Cooked rice falls between three pairs of ribbed rollers and must stay in a channel round them. This part is its rear and sides; a flat plate closes the front. (x, z) in mm from centre and counter; depth from the front plate.

1. Rollers, 51.2 long: 72 across at (±50, 255), 44 at (±30.5, 198), 29 at (±21, 155), and each 1.3 less at its front end. Their shafts, 15 across, come from behind.
2. It slides onto 8 mm pins at (±68, 190), against shoulders at depth 55. The pins stay out of the rice.
3. A hopper outlet, 140 wide and 49 deep, ends above at z 300.5. Moving combs pass below z 131; their stops, at depth 55.4 and up to z 135.5, must be kept from coming forward.
4. The bay is 194 wide; its back, a steel sheet, lies at depth 64.
5. A light beam crosses at depth 46, z 295.
6. Rice must not wrap round the middle rollers. It can push with 140 N.
7. Hand-washed nightly, food contact, 2,400 a year.

Rice sticks in corners and joints, so back, side walls and strippers are one polypropylene moulding, open to the front. It pulls off its pins by hand for washing. Sharp corners inside the channel would hold rice, so they have radii: 3 mm along the side walls, 2 mm round the webs, about 1.5 mm between web and blade, falling to 0.6 mm at the root, and 0.5 mm round the blades' roots, which the rollers' ribs pass at 0.7 mm. The smallest need a brush. Outside, by the pins, corners stay sharp; no rice runs there.

The channel is 52 mm deep, which leaves the rollers 0.4 mm at each end. Its walls bulge round the top rollers to x ±94, inside the bay, then narrow to ±70 and step in further past the pins. They taper from 3 mm at the back to 1.9 mm at the front, because the mould draws that way. The 3 mm back wall has 16.5 mm shaft holes and overlaps the combs' stops by 2.5 mm.

A plain back wall would be too weak for the rice's push. It is held only at the pins, 136 mm apart; 167 mm high and 3 mm thick (I = 376 mm⁴, E = 1,300 N/mm²), it would bow by 9 mm under 140 N spread over it, and still by 1.9 mm if the side walls kept its edges from turning. The combs' stops are 0.4 mm behind it. So it has an upright rib on its rear at x 0, 2 mm thick and 8.9 mm deep, from z 140 to 285. The rib comes to rest on the bay's back after 0.1 mm. Each half of the wall then spans 68 mm and bows by 0.24 mm, which makes about 0.3 mm in all.

Between the middle and bottom rollers on each side stands a blade, 0.7 mm clear of their ribs at the back and, since blade and rollers both taper, about 1.9 mm at the front. It strips the middle roller and leads the rice onto the bottom one. A web ties it to the side wall.

The 5 mm beam holes lie across the mould's draw. They are drilled in a jig, which saves two slides.

The part in CadQuery (millimetres):

```python
"""Rear roller plate.

x runs to the right from the centre, z up from the counter and y to the rear. The front plate lies at y = 76, so a depth from it is y - 76.
"""

import math
import cadquery as cq

WALL = 3
BAY_HALF, BAY_Y = 97, 140  # the bay's half width, and its back
CHANNEL_Y0, CHANNEL_Y1, CHANNEL_TOP_Z, CHANNEL_FOOT_Z = 76, 128, 300, 133
ROLLER_AXES = {"top": (50, 255), "middle": (30.5, 198), "bottom": (21, 155)}  # x, z of the right roller
LOCATING_PIN, LOCATING_PIN_D = (68, 190), 8
BEAM_Y = 122
BEAM_Z = 295
RIB_T, RIB_Z0, RIB_Z1 = 2, 140, 285  # the rib that rests on the bay's back
CHANNEL_R = 3  # inside corners along the side walls
# A root's quarter circle of radius 1: out from the side, off the wall. Roots are drawn in four flats, and the mould is cut to the true radius.
COVE = ((1, 0), (0.617, 0.076), (0.293, 0.293), (0.076, 0.617), (0, 1))
# The strippers' roots: off the back wall, out from the blade (radius 0.5, clear of the rollers' ribs), out from the web (radius 2)
STRIPPER_ROOT = ((0, 0.5, 2), (0.15, 0.14, 1.23), (0.59, 0, 0.59), (1.23, 0, 0.15), (2, 0, 0))


def facing(y):
    """The workplane at this y: x, z; it faces the front."""
    return cq.Workplane("XZ", origin=(0, y, 0))


def round_corners(sketch, corners):
    """Rounds the sketch's corners (x, y, radius)."""
    for x, y, radius in corners:
        sketch = sketch.vertices(cq.selectors.NearestToPointSelector((x, y, 0))).fillet(radius).reset()
    return sketch


def outline(*points):
    """A polygon; a third number rounds that corner."""
    sketch = cq.Sketch().polygon([p[:2] for p in (*points, points[0])])
    return round_corners(sketch, [p for p in points if len(p) > 2 and p[2] > 0])


def oblong(u0, u1, v0, v1, radius=0):
    return outline((u0, v0, radius), (u1, v0, radius), (u1, v1, radius), (u0, v1, radius))


def blend(*sections):
    """The solid through (y, sketch) sections."""
    placed = [sketch.moved(cq.Location((0, 0, -y))) for y, sketch in sections]
    return cq.Workplane("XZ").placeSketch(*placed).loft(ruled=True)


ROLLER_PLACES = [(side * x, z) for x, z in ROLLER_AXES.values() for side in (-1, 1)]
LOCATING_PINS = [(side * LOCATING_PIN[0], LOCATING_PIN[1]) for side in (-1, 1)]


def channel_plan(inset, reach=0):
    """The side walls of the rice channel: round the top rollers, and in past the locating pins."""
    (x, z), pin_z, i = ROLLER_AXES["top"], LOCATING_PIN[1], inset
    top, foot, r = CHANNEL_TOP_Z + reach, CHANNEL_FOOT_Z - reach, 44 - i
    # where the arc round the top roller meets the straight walls
    over = z + math.sqrt(r**2 - (79 - i - x) ** 2)
    under = z - math.sqrt(r**2 - (70 - i - x) ** 2)
    right = [
        (70 - i, under),
        (70 - i, pin_z + 14 + 0.6 * i),
        (61 - i, pin_z + 8 + 0.6 * i),
        (61 - i, pin_z - 8 - 0.6 * i),
        (70 - i, pin_z - 14 - 0.6 * i),
        (70 - i, foot),
    ]
    left = [(-u, v) for u, v in right]
    wire = (
        cq.Workplane("XY")
        .moveTo(i - 79, top)
        .lineTo(i - 79, over)
        .threePointArc((-x - r, z), left[0])
        .polyline(left + right[::-1])
        .threePointArc((x + r, z), (79 - i, over))
        .lineTo(79 - i, top)
        .close()
        .val()
    )
    # only the inside needs round corners
    corners = [(*side[n], CHANNEL_R) for side in (left, right) for n in (1, 4)] if inset else []
    return round_corners(cq.Sketch().face(wire), corners)


def stripper_plan(inset, web_inset):
    """A blade that strips the middle roller and leads the rice onto the bottom one, 0.7 clear of their ribs at the back and more toward the front, and its web to the side wall."""
    i, w = inset, web_inset
    r, wall = 1.5 + 0.45 * w, 67.1 + i  # the web's end spreads just inside the side wall, which rounds its corners there
    return outline((15 + i, 181.3 - 2 * i), (15 + i, 169.1 + 1.4 * i), (18 - i, 170.1 + 0.7 * i), (18 - i, 172.8 + w, r), (wall, 161.9 + w, 2), (wall, 155),
                   (69, 155), (69, 171), (wall, 171), (wall, 164.9 - w, 2), (18 - i, 175.8 - w, r), (18 - i, 178.9 - 0.5 * i))


# The channel's side walls, with a draft of 0.6 degrees and sharp corners all the way
depth = CHANNEL_Y1 - CHANNEL_Y0
rim = channel_plan(0).wires().val().offset2D(-depth * math.tan(math.radians(0.6)), "intersection")[0]
front = cq.Sketch().face(rim).moved(cq.Location((0, 0, depth)))
plate = facing(CHANNEL_Y1).placeSketch(channel_plan(0), front).loft()
hollow = [(CHANNEL_Y1 - CHANNEL_R * off, channel_plan(WALL + CHANNEL_R * out, 3)) for out, off in COVE]
plate = plate.cut(blend(*hollow, (CHANNEL_Y0, channel_plan(WALL - 0.55, 3))))

# The strippers
sections = [(CHANNEL_Y1 - off, stripper_plan(-blade, -web)) for off, blade, web in STRIPPER_ROOT]
stripper = blend(*sections, (CHANNEL_Y0, stripper_plan(0.55, 0.55)))
plate = plate.union(stripper).union(stripper.mirror("YZ"))

# The back wall, with the ears for the locating pins
ears = oblong(-LOCATING_PIN[0] - 11, LOCATING_PIN[0] + 11, LOCATING_PIN[1] - 17, LOCATING_PIN[1] + 17, 6)
back = facing(CHANNEL_Y1).placeSketch(channel_plan(0)).extrude(-WALL)
back = back.union(facing(CHANNEL_Y1).placeSketch(ears).extrude(-WALL))
plate = plate.union(back)

half = RIB_T / 2
rib = [(CHANNEL_Y1 + WALL + off, oblong(-half - out, half + out, RIB_Z0 - out, RIB_Z1 + out)) for out, off in COVE]
plate = plate.union(blend(*rib, (BAY_Y - 0.1, oblong(0.1 - half, half - 0.1, RIB_Z0 + 0.1, RIB_Z1 - 0.1))))  # keeps the back wall from bowing

plate = plate.cut(facing(CHANNEL_Y1).pushPoints(ROLLER_PLACES).circle(16.5 / 2).extrude(-WALL))
plate = plate.cut(facing(CHANNEL_Y1).pushPoints(LOCATING_PINS).circle((LOCATING_PIN_D + 0.3) / 2).extrude(-WALL))

beam = cq.Workplane("YZ", origin=(-BAY_HALF, 0, 0)).moveTo(BEAM_Y, BEAM_Z).circle(5 / 2).extrude(2 * BAY_HALF)
plate = plate.cut(beam)  # way of the light beam

result = plate
```
